- Ties the two long sills of an unloading table together at floor level.
- The sills are box sections 50 mm high, from 120 to 170 mm above the floor. Their inner faces are 893 mm apart.
- Datum: the table's end at the cutting station. Ties go at 216, 281, 926, 1,811, 2,696 and 3,365 mm.
- The first one also bears one end of a slag drawer, which slides in across the table with its floor at 170 mm. Allow 500 N spread along the tie.
- The frame is welded and then painted. Hot slag and dust fall nearby.
- Six per table, 720 a year.

The drawer's floor runs level with the sills' tops, so the tie has to be as high as they are. Box section of 50 x 50 x 4 mm in S235 does that, welds to the sills all round and closes its own ends against damp. The first two ties stand only 15 mm apart, too close for a torch between them: weld the first all round, then the second on its other three sides, and close its fourth seam with paintable sealer.

Each piece is a plain square-cut length of 893 mm, with no holes. The one under the drawer is the same as the other five.

As a simply supported beam it sees 500 x 893 / 8 = 56 N m. With a section modulus near 10,000 mm³ that is about 6 MPa, and it sags about 0.1 mm, so the drawer slides on a straight edge once the top welds at both ends of its tie are ground flush.

CAD program (CadQuery, mm):

```python
"""Table cross, drawn along x from one end, with its axis at y = z = 0; in the table it lies across, 145 above the floor."""

import cadquery as cq

NEAR_Y = -600
TABLE_TUBE = (50, 50, 4)
TABLE_Y = (NEAR_Y + 5, 398)  # outside of the frame


def box_tube(section, length):
    """Cold-formed box section along x."""
    w, h, wall = section
    outer = cq.Workplane("YZ").rect(w, h).extrude(length).edges("|X").fillet(2 * wall)
    inner = (
        cq.Workplane("YZ")
        .rect(w - 2 * wall, h - 2 * wall)
        .extrude(length)
        .edges("|X")
        .fillet(wall)
    )
    return outer.cut(inner)


TABLE_BAY = (TABLE_Y[0] + TABLE_TUBE[0], TABLE_Y[1] - TABLE_TUBE[0])
length = TABLE_BAY[1] - TABLE_BAY[0]

result = box_tube(TABLE_TUBE, length)
```
